In a two-finger gripper, a sliding piece on the upright stem ties two links together so that both jaws always move equally. It carries an LM5 ball bush (10 mm outside, 15 long) on the stem's axis, and the links' pivots 6.8 mm either side of that axis: each is a pair of 3 × 8 × 4 bearings whose inner rings, 4.6 mm outside, start 6.8 mm in front of the axis and are held by an M3 screw with 4 mm of thread projecting. Over its 4.7 mm travel there is 6.2 mm free below the pivots at the lowest point, 10.3 mm above them at the highest (11.8 mm within 5.5 mm of the stem's axis), and 13 mm behind the axis; a 0.8 N side push on the work loads each link with about 4.4 N, one pulling and one pushing. Yearly need: 3,000.

With loads of a few newtons, size is set by the bush and the pivots. I mill the yoke from 6061-T6 and black anodise it. Its outline is a slot shape, 23.6 mm wide and 10 high, so 5 mm surrounds each pivot and the lower edge still clears what is below.

The bush sits in a bore of 10.02 mm, which leaves a film for retaining compound; a press fit could pinch its thin ring. A 0.5 mm lip at the bottom sets its height, and the rest of the bush stands out above.

The body is 13 mm deep, so its front face is 6.5 mm from the axis. Bosses 4.6 mm across and 0.3 high bring the pivots to 6.8 and touch only the inner rings, so the outer rings turn free. The M3 threads are blind, tapped 4.8 mm deep for the 4 mm of screw, and stop beside the bush.

The model, in FreeCAD:

```python
"""Yoke."""

import math
import FreeCAD as App
import Part
from FreeCAD import Vector

BREAK = 0.3
BOND_GAP = 0.02  # for retaining compound round the ball bush, whose thin ring a safe press would pinch
DRILL_POINT = 118
M3 = 3
M3_PITCH = 0.5
BUSH_D = 10
BUSH_END_D = 8
BUSH_LIP = 0.5  # the shoulder at the bottom of the seat
BUSH_SEAT_D = BUSH_D + BOND_GAP
UPPER_X = 6.8
INNER_RING_D = 4.6
PIVOT_BOSS_D, PIVOT_BOSS_H = INNER_RING_D, 0.3  # bears on the inner ring alone
PIVOT_TAP, PIVOT_DRILL = 4.8, 5.6
YOKE_H = 10
JAW_T = 13  # the yoke, front to back
DOWN = Vector(0, 0, -1)


def point_length(d):
    return d / 2 / math.tan(math.radians(DRILL_POINT / 2))


def bore(d, length, mouth=BREAK):
    """Cutter from z = 0 down: a bore with its lead-in."""
    r = d / 2
    lead_in = Part.makeCone(r + mouth, r, mouth, Vector(0, 0, 0), DOWN)
    return lead_in.fuse(Part.makeCylinder(r, length - mouth, Vector(0, 0, -mouth), DOWN))


def blind_thread(d, pitch, tapped, drilled):
    """Cutter from z = 0 down: the thread, the core hole under it and the drill's point."""
    core = d - pitch
    thread = Part.makeCylinder(d / 2, tapped, Vector(0, 0, 0), DOWN)
    hole = Part.makeCylinder(core / 2, drilled - tapped, Vector(0, 0, -tapped), DOWN)
    point = Part.makeCone(core / 2, 0, point_length(core), Vector(0, 0, -drilled), DOWN)
    return thread.multiFuse([hole, point])


def bush_seat(width):
    """Cutter from z = 0 down through that width: the seat of a ball bush, and the lip that it stops on."""
    seat = bore(BUSH_SEAT_D, width - BUSH_LIP)
    return seat.fuse(Part.makeCylinder(BUSH_END_D / 2, width, Vector(0, 0, 0), DOWN))


def yoke_outline(y):
    r = YOKE_H / 2
    top_left, top_right = Vector(-UPPER_X, y, r), Vector(UPPER_X, y, r)
    bottom_left, bottom_right = Vector(-UPPER_X, y, -r), Vector(UPPER_X, y, -r)
    return Part.Face(Part.Wire([
        Part.LineSegment(top_left, top_right).toShape(),
        Part.Arc(top_right, Vector(UPPER_X + r, y, 0), bottom_right).toShape(),
        Part.LineSegment(bottom_right, bottom_left).toShape(),
        Part.Arc(bottom_left, Vector(-UPPER_X - r, y, 0), top_left).toShape(),
    ]))


yoke = yoke_outline(-JAW_T / 2).extrude(Vector(0, JAW_T, 0))
rims = [e for e in yoke.Edges if abs(abs(e.CenterOfMass.y) - JAW_T / 2) < 1e-4]
yoke = yoke.makeChamfer(BREAK, rims)
yoke = yoke.cut(bush_seat(YOKE_H).translated(Vector(0, 0, YOKE_H / 2)))
for x in (-UPPER_X, UPPER_X):
    pivot = App.Placement(Vector(x, -JAW_T / 2 - PIVOT_BOSS_H, 0), App.Rotation(Vector(1, 0, 0), 90)).toMatrix()
    boss = Part.makeCylinder(PIVOT_BOSS_D / 2, PIVOT_BOSS_H, Vector(0, 0, 0), DOWN)
    yoke = yoke.fuse(boss.transformed(pivot))
    yoke = yoke.cut(blind_thread(M3, M3_PITCH, PIVOT_TAP, PIVOT_DRILL).transformed(pivot))

result = yoke.removeSplitter()
Part.show(result)
```
